Design the rod that links piston and sealing disc in an air-opened valve. Zero is its shoulder on the disc's boss; all heights are with the valve shut.

The boss is 17 mm across, with an M8 thread 12.5 mm deep. A bronze bush of 14 mm bore guides the rod from 18 to 47.8 mm, and the rod must stop against its lower end after 10 mm of lift. A spring of 18.5 mm inside diameter surrounds it. Above the bush runs a 14 x 2 mm O-ring.

The piston's underside sits at 53 mm; it has a 6.05 mm hole and a 4 mm web, held by a 1.6 mm washer and an M6 nut. A 6 x 1.5 mm O-ring in its underside, from 53 to 55 mm, seals on the rod. A cover with a 9 mm hole lies from 74.7 to 75.7 mm, and the rod should show above it when open, but not when shut.

Pull is 2,219 N, for a million cycles. One fitter must compress the spring by 14 mm without a fixture, and may not twist the bellows fixed to the disc.

17-4PH bar gives strength and a hard running surface without plating. The rod is turned to 13.95 mm, for 0.05 mm of play in the bush.

Below it is a 17 mm foot, 8 mm high. Its top meets the bush after 18 - 8 = 10 mm. Flats 15 mm apart tighten the M8 stud into the boss.

From the piston's shoulder to 56.6 mm the rod is a plain 6 mm, for the piston's O-ring to seal on. The top is M6 from 58.6 to 74.7 mm. That 16 mm of thread is more than the 14 mm of preload, so the nut itself draws the spring down. A 3 mm hexagon socket in the end takes a key, which keeps the rod and bellows from turning meanwhile. The end is level with the cover's underside when shut and stands 9 mm above the cover when open.

Full-radius reliefs end both threads. The smaller has a 4.6 mm root: 2,219 N / 16.6 mm² = 134 MPa from the air load. A slim taper below the piston's shoulder lets the 14 mm O-ring pass uncut. The 6 mm one is slipped onto the plain length before the piston, over a thimble that covers the thread.

CAD program (build123d, mm):

```python
"""Stem. Its top thread is longer than the spring's preload, so the nut draws the spring down and lets it off."""

from math import radians, tan
from build123d import *

M6 = 6
M8 = 8
EDGE = 0.3
LEAD_IN = (0.6, 1.6)  # across and along, where a seal passes
SHELL_Z, SHELL_H = 15, 44.5
SEAT_Z = 11.5
FLANGE_T, FLANGE_NECK = 11.5, 2
CLAMP_GAP = 0.2  # between the valve body's top flange and the housing
HOUSING_H = 31
FLOOR_H = 8.6
BOSS_D = 17
BOSS_H = 18
STEM_D, STEM_PLAY = 14, 0.05
FOOT_H, FOOT_AF, FLAT_H, FOOT_STUD = 8, 15, 5.5, 10.5
FOOT_RELIEF, NUT_RELIEF = (6.3, 2.5), (4.6, 2)  # root and width
KEY_AF, KEY_DEPTH, KEY_DRILL, KEY_MOUTH = 3, 3.5, 4.5, 3.7
PISTON_WEB = 4
PISTON_GAP = 0.7
WASHER_T = 1.6
FLANGE_Z = SHELL_Z + SHELL_H + FLANGE_NECK
BASE_Z = FLANGE_Z + FLANGE_T + CLAMP_GAP
COVER_Z = BASE_Z + HOUSING_H
STEM_Z = SEAT_Z + BOSS_H
PISTON_Z = BASE_Z + FLOOR_H + PISTON_GAP
SHOULDER_H = PISTON_Z - STEM_Z
THREAD_H = SHOULDER_H + PISTON_WEB + WASHER_T
STEM_L = COVER_Z - STEM_Z  # its tip rises through the cover and shows that the valve is open
UP = (Align.CENTER, Align.CENTER, Align.MIN)


def corners(sketch, *places):
    """The sketch's vertices at these places."""
    return [sketch.vertices().sort_by_distance((*place, 0))[0] for place in places]


def relief(root, width, top):
    """The half section of a full-radius thread relief under this height."""
    with BuildSketch() as groove:
        with Locations(((root + width) / 2, top - width / 2)):
            Circle(width / 2)
    return groove.sketch


def stud_profile(d, root, length, bore):
    """The half section of a threaded stud under a shoulder at 0."""
    return [(bore / 2, -length), (root / 2, -length), (d / 2, (d - root) / 2 - length), (d / 2, 0)]


def point(d):
    """The length of a 140 degree drill's point."""
    return d / 2 / tan(radians(70))


def drilled(d, depth):
    """The room that a drill leaves, from its mouth along -z."""
    with BuildPart() as room:
        with BuildSketch(Plane.XZ):
            Polygon((0, 0), (0, -depth - point(d)), (d / 2, -depth), (d / 2, 0), align=None)
        revolve()
    return room.part


rod = (STEM_D - STEM_PLAY) / 2
with BuildPart() as stem:
    with BuildSketch(Plane.XZ) as half:
        Polygon(*stud_profile(M8, FOOT_RELIEF[0], FOOT_STUD, 0), (BOSS_D / 2, 0), (BOSS_D / 2, FOOT_H), (rod, FOOT_H),
                (rod, SHOULDER_H - LEAD_IN[1]), (rod - LEAD_IN[0], SHOULDER_H), (M6 / 2, SHOULDER_H),
                (M6 / 2, STEM_L), (0, STEM_L), align=None)
        chamfer(corners(half, (BOSS_D / 2, 0), (BOSS_D / 2, FOOT_H)), EDGE)
        chamfer(corners(half, (M6 / 2, STEM_L)), (M6 - NUT_RELIEF[0]) / 2)
        add([relief(*FOOT_RELIEF, 0), relief(*NUT_RELIEF, THREAD_H)], mode=Mode.SUBTRACT)
    revolve()
    with GridLocations(0, FOOT_AF + BOSS_D, 1, 2):  # spanner flats
        Box(BOSS_D, BOSS_D, FLAT_H, align=UP, mode=Mode.SUBTRACT)
    with Locations((0, 0, STEM_L)):
        CounterSinkHole(KEY_AF / 2, KEY_MOUTH / 2, KEY_DEPTH, 60)
        add(drilled(KEY_AF, KEY_DRILL), mode=Mode.SUBTRACT)
    with BuildSketch(Plane.XY.offset(STEM_L)):  # a hexagon key, ISO 2936, holds the stem while the nut is turned
        RegularPolygon((KEY_AF + STEM_PLAY) / 2, 6, major_radius=False)
    extrude(amount=-KEY_DEPTH, mode=Mode.SUBTRACT)

result = stem.part
```
